The analyzer hangs from a customer's vacuum port by this part, sometimes horizontally: 5 kg, up to 13 N m at the joint.

The port is CF40 to ISO 3669: 70 mm across, six bolts on a 58.7 mm circle in 6.7 mm holes, and a 2 mm thick copper gasket of 48.15 mm outside diameter. The customer's flange sets the same interface on our side.

On the other side a stainless tube, 38.1 mm outside with a 1.6 mm wall, has to be joined on for good, leak-tight to 1e-10 mbar l/s of helium. An ionizer 32 mm wide slides through tube and flange, so nothing may stand inside the tube's 34.9 mm bore. Avoid gas traps open to the vacuum. It is baked at 200 °C, and we need 300 a year.

The standard settles the front: 70 x 12.7 mm, a 48.3 mm recess that centres the gasket, and a knife edge on 41.9 mm, 0.65 mm under the face. With two such edges 1.3 mm apart, each bites 0.35 mm into the 2 mm copper. Material is 304L, which welds well to the tube. The flange is turned from bar, with knife and recess cut in one chucking so that they run true, and then drilled.

My own choice is the back. A 38.4 mm socket, 8 mm deep, takes the tube with 0.15 mm a side and centres it. It stops at a land that squares the tube's end. The land's bore is 34.9 mm, flush with the tube, so the ionizer meets no step. The seam lies in the bore, 4.7 mm below the face, where a torch reaches it. Welded there, it shuts the socket's gap off from the vacuum. The weld also carries the bending, since the tube is loose in its socket: fused 1 mm deep, it has a section modulus of π x 17.95² x 1 = 1012 mm³, and 13 N m puts 13 MPa on it, which is little for 304L.

Two slots, 1.6 mm wide, run from the recess to the rim for leak testing with helium.

CAD program (build123d, mm):

```python
"""Mounting flange."""

from math import cos, radians, sin, tan
from types import SimpleNamespace as Sizes
from build123d import *

CF40 = Sizes(d=70, t=12.7, holes=6, hole=6.7, circle=58.7, recess=48.3, knife=41.9, edge=0.8, groove=0.4, slot_angle=0)
KNIFE_TIP, KNIFE_FLOOR, KNIFE_ANGLE, KNIFE_ROOT_R = 0.65, 1.2, 20, 0.4
RIM_GROOVE_R, LEAK_SLOT_W, LEAK_SLOT_H = 1, 1.6, 0.8
FRONT = -90
NECK_D = 38.1
WALL, SEAT_PLAY, TUBE_SEAT = 1.6, 0.3, 8
DOWN = (Align.CENTER, Align.CENTER, Align.MAX)


def polar(r, angle):
    return r * cos(radians(angle)), r * sin(radians(angle))


def holes(places, d, depth=None):
    """Holes in the piece being built, down the z of each place; through if no depth is given."""
    with Locations(*places):
        if depth:
            Cylinder(d / 2, depth, align=DOWN, mode=Mode.SUBTRACT)
        else:
            Hole(d / 2)


def knife_line(cf):
    """From the face down the recess wall, up the flank to the tip, and down to the floor."""
    slope = tan(radians(KNIFE_ANGLE))
    wall, tip = cf.recess / 2, cf.knife / 2
    return [(wall, 0), (wall, -KNIFE_TIP - (wall - tip) * slope), (tip, -KNIFE_TIP), (tip - (KNIFE_FLOOR - KNIFE_TIP) * slope, -KNIFE_FLOOR)]


def recess_section(cf):
    line = knife_line(cf)
    with BuildSketch(Plane.XZ) as section:
        with BuildLine():
            FilletPolyline(line[:3], radius=KNIFE_ROOT_R)
            Polyline(*line[2:], (0, -KNIFE_FLOOR), (0, 0), line[0])
        make_face()
    return section.sketch


def bolt_spots(cf):
    return [polar(cf.circle / 2, FRONT + k * 360 / cf.holes) for k in range(cf.holes)]


def blank_flange(cf):
    """A blank CF flange, its sealing face upward at z = 0."""
    with BuildPart() as flange:
        Cylinder(cf.d / 2, cf.t, align=DOWN)
        chamfer(flange.edges().filter_by(GeomType.CIRCLE), cf.edge)
        with Locations((0, 0, -cf.t / 2)):
            Torus(cf.d / 2 - cf.groove + RIM_GROOVE_R, RIM_GROOVE_R, mode=Mode.SUBTRACT)
        revolve(recess_section(cf), Axis.Z, mode=Mode.SUBTRACT)
        holes(bolt_spots(cf), cf.hole)
        with PolarLocations((cf.d + cf.recess) / 4, 2, cf.slot_angle):
            Box((cf.d - cf.recess) / 2 + LEAK_SLOT_W, LEAK_SLOT_W, LEAK_SLOT_H, align=DOWN, mode=Mode.SUBTRACT)
    return flange.part


cf = CF40
tube_d = NECK_D

with BuildPart() as flange:
    add(blank_flange(cf))
    with Locations(Pos(Z=-cf.t) * Rot(X=180)):
        CounterBoreHole(tube_d / 2 - WALL, (tube_d + SEAT_PLAY) / 2, TUBE_SEAT)

result = flange.part
```
